Please design the fixed contact that links a 10 kV switch's moving blades to the busbar above. All heights are from the rotor's axis.

The blades come as a pair, 32 mm wide, and reach 95 mm from the axis. They are sprung to grip a contact 6 mm thick, with about 50 N on each face. They swing in from one side only, and the rotor may stand 1.5 mm off centre along its axis. The insulating housing will be cast round your part from 110 to 205 mm up. Above it, a busbar 40 mm wide is held by an M10 bolt at 245 mm.

Normal current is 36.4 A. A network fault drives 20 kA through it for 0.3 s. The lower end works in SF6, the upper in air. There are three poles in each of two switches, so 1,200 a year.

The contact is a straight bar of ETP copper, 40 x 6 mm and 195 mm long, so one piece runs from gas to air with no joint inside the casting. Its lower end, 72 mm from the axis, gives the blades 23 mm of overlap. At 40 mm it is 4 mm wider than they are on each side.

The edge that meets the blades is bevelled on both faces at 20°, down to a 2 mm nose. That gives nearly 2 mm of catch each way against 1.5 mm of rotor play; a square edge would butt against a blade.

The bolt hole is the weakest section: (40 - 11) x 6 = 174 mm2. A fault puts 115 A/mm2 through it and warms it by about 115² x 0.3 / 180 = 22 K.

The outline is milled with 10 mm corners, which ease the electric field at the tip. Tumbling smooths the edges, and silver plating keeps the sliding faces conducting.

The model, in CadQuery:

```python
"""Busbar contact."""

import math
import cadquery as cq

CONTACT = 40
CONTACT_T = 6
CONTACT_NOSE, LEAD_IN = 2, 20  # the edges that the blades meet are bevelled on both faces to this thickness, at this angle
LEADING_EDGES = {"busbar": [((CONTACT / 2, 70), (CONTACT / 2, 104))]}
BUSBAR_UP = 245


def busbar_contact_blank():
    bottom, top = 72, BUSBAR_UP + 22
    plate = (
        cq.Workplane("XY", origin=(0, 0, (bottom + top) / 2))
        .box(CONTACT, CONTACT_T, top - bottom)
        .edges("|Y")
        .fillet(10)
    )
    bolt_hole = cq.Workplane("XZ", origin=(0, 0, BUSBAR_UP)).circle(11 / 2).extrude(CONTACT_T, both=True)
    return plate.cut(bolt_hole)


result = busbar_contact_blank()

for (edge, low), (_, high) in LEADING_EDGES["busbar"]:
    for side in (1, -1):
        ramp = [
            (edge - reach, side * (CONTACT_NOSE / 2 + reach * math.tan(math.radians(LEAD_IN))))
            for reach in (-1, 8)
        ]
        bevel = (
            cq.Workplane("XY", origin=(0, 0, low - 0.5))
            .polyline([*ramp, (edge + 1, side * CONTACT_T)])
            .close()
            .extrude(high - low + 1)
        )
        result = result.cut(bevel)
```
